A pump's 96 pistons hang by their heads in a plate, and any end play becomes a dosing error. Design the soft part that holds the heads down.

It lies in a pocket of 106 x 70 mm with 3.5 mm corner radii, closed from above by a flat drive plate. Over the pocket's centre this plate has a 10 mm hole, open to 2.5 mm above its underside. The heads are 5 mm across and stand on the pocket's floor, 12 x 8 at 9 mm pitch about the pocket's centre. Their tops are 1.6 mm below the drive plate, give or take 0.1 mm. A turning 6 mm spindle passes through the centre and must not be touched.

Seal drag lifts each piston with an estimated 2.7 N. Hold each head with about three times that, and let the pistons settle sideways during assembly. The load is permanent, at 15 to 35 °C. We need 300 a year.

One sheet can press on all 96 heads and give way to small differences in height, which a rigid plate can't. It is 2 mm silicone of 40 Shore A, laser cut, so 300 a year need no mould or die.

In the 1.6 mm gap the sheet is squeezed by 0.4 mm, or 20%. I estimate 8 N on each head, which is 0.41 MPa over its 19.6 mm²; this is to be tested. A head 0.1 mm low still gets 0.3 mm of squeeze, or about 6 N, twice the drag.

That holds for a sheet of exactly 2 mm. Common sheet varies by 0.2 mm, and at 1.8 mm a low head would get only 0.1 mm of squeeze, or about 2 N, less than the drag. Even 1.9 mm gives it only 0.2 mm, or about 4 N, half of what is asked.

So the 2 mm drawn here isn't enough, and the pad must be 2.1 to 2.2 mm thick. Measure the sheets before cutting and pick those; 300 pads take under 3 m² a year. A low head then gets at least 0.4 mm of squeeze, or about 7.6 N, and a head 0.1 mm high gets at most 0.7 mm, or about 13 N.

The hole in the drive plate leaves about 15% of each of the four innermost heads without backing. Under 2 mm sheet they get about 6.8 N, and under 2.1 mm about 8 N, three times the drag. A low head there would get only about 6.5 N, 2.4 times the drag, so choose pistons for these four places whose heads aren't low.

The pad measures 105 x 69 mm with 3 mm corners, 0.5 mm smaller than the pocket all round, so it drops in flat. Pushed against one wall, it still reaches the outer edge of the furthest heads.

The centre hole is 7.5 mm. The pad can slip 0.5 mm before the pocket's wall stops it, and the hole's 0.75 mm of clearance keeps it off the spindle.

The part in CadQuery (millimetres):

```python
"""Piston pad."""

import cadquery as cq

DOSE_NUT = {"d": 6, "body": 10, "length": 15, "flange": 22, "thick": 3.5, "circle": 16}  # Tr6x1
PAD = (105, 69, 3)
PAD_T = 2

length, width, radius = PAD

pad = (
    cq.Workplane("XY")
    .box(length, width, PAD_T, centered=(True, True, False))
    .edges("|Z")
    .fillet(radius)
    .faces(">Z")
    .workplane(origin=(0, 0, PAD_T))
    .hole(DOSE_NUT["d"] + 1.5)
)

result = pad
```
